Two of these rods pull a heated bar down onto a seam, so we need 200 a year. Each links a yoke below a vacuum chamber's floor to a beam inside it. From the yoke's upper face to the closed end of the beam's 16 mm seat is 237.6 mm, and an M8 screw reaches up to 13 mm into each end. The rod slides 20 mm in plain bushes of 16 mm bore and through an O-ring that closes to 15 mm when empty. It is pushed in from above, through that ring. The worst pull on one rod is 560 N, with the seam 9.5 mm in front of its axis. Electrolyte vapour surrounds the upper part.

The pull itself is small; the offset matters more. 560 N × 9.5 mm bends the rod with 5.3 N·m. At 16 mm diameter, with an M8 hole in the end, that is about 14 MPa, and the pull adds 4. A 12 mm rod would also hold, but it would bend three times as far and tilt the bar.

The surface has to run in dry bushes and seal on rubber. Hardened shaft steel with hard chrome gives a smooth, wear-resistant face that stands up to the vapour. The rod is turned to length, and 0.04 mm of play lets it slide.

The lower end tapers at 15° over 2.5 mm, down to 14.6 mm. That is less than the ring's 15 mm, so the rod enters without cutting it. Both ends are tapped M8, 16 mm deep, which leaves 3 mm beyond the longest screw.

The model, in OpenSCAD:

```openscad
// Press rod.

$fn = 96;

PITCH = 1.25;  // of the M8 thread
DRILL_POINT = 140;
FOOT_H = 10;
SKIRT_H = 96;
SKIRT_T = 2;
BASE_T = 2;  // the plate that closes the skirt from below
SKIRT_Z = FOOT_H + BASE_T;
FLOOR_Z = SKIRT_Z + SKIRT_H + SKIRT_T;
BAR_H = 25;
SEAM_Z = 219;
// the heated bar's travel down and up from its place as drawn, and the gap left under it at the bottom
PRESS_DOWN = 15;
PRESS_UP = 5;
LEAST_GAP = 0.1;
CARRIER_T = 10;
BARRIER_T = 12;
STACK = BAR_H + CARRIER_T + BARRIER_T;
LAND_Z = SEAM_Z + LEAST_GAP + PRESS_DOWN;
BEAM_Z = LAND_Z + STACK;
ROD_D = 16;
ROD_PLAY = 0.04;
ROD_SEAT = 2.5;  // the rods are located in bores of their beams
// leads the lower ends through the rod seals
ROD_TAPER = 2.5;
ROD_TAPER_ANGLE = 15;
PRESS_CYLINDER_LENGTH = 61;
PRESS_CYLINDER_NOSE = 7;
PRESS_CYLINDER_SUNK = 9;
YOKE_Z = FLOOR_Z - PRESS_CYLINDER_LENGTH - PRESS_CYLINDER_NOSE + PRESS_CYLINDER_SUNK - PRESS_UP;

d = ROD_D;
length = BEAM_Z + ROD_SEAT - YOKE_Z;
screw = 8;
depth = 16;

r = (d - ROD_PLAY) / 2;
edge = d / 16;
eps = 0.01;

// Blind thread up from the origin, drilled three pitches deeper.
module tapped(d, depth) {
    core_r = round((d - PITCH) * 10) / 10 / 2;
    drill_depth = depth + 3 * PITCH;
    rotate_extrude()
        polygon([
            [0, -eps],
            [d / 2, -eps],
            [d / 2, depth],
            [core_r, depth],
            [core_r, drill_depth],
            [0, drill_depth + core_r / tan(DRILL_POINT / 2)]
        ]);
}

difference() {
    rotate_extrude()
        polygon([
            [0, 0],
            [r - ROD_TAPER * tan(ROD_TAPER_ANGLE), 0],
            [r, ROD_TAPER],
            [r, length - edge],
            [r - edge / 2, length],
            [0, length]
        ]);
    tapped(screw, depth);
    translate([0, 0, length])
        mirror([0, 0, 1])
            tapped(screw, depth);
}
```
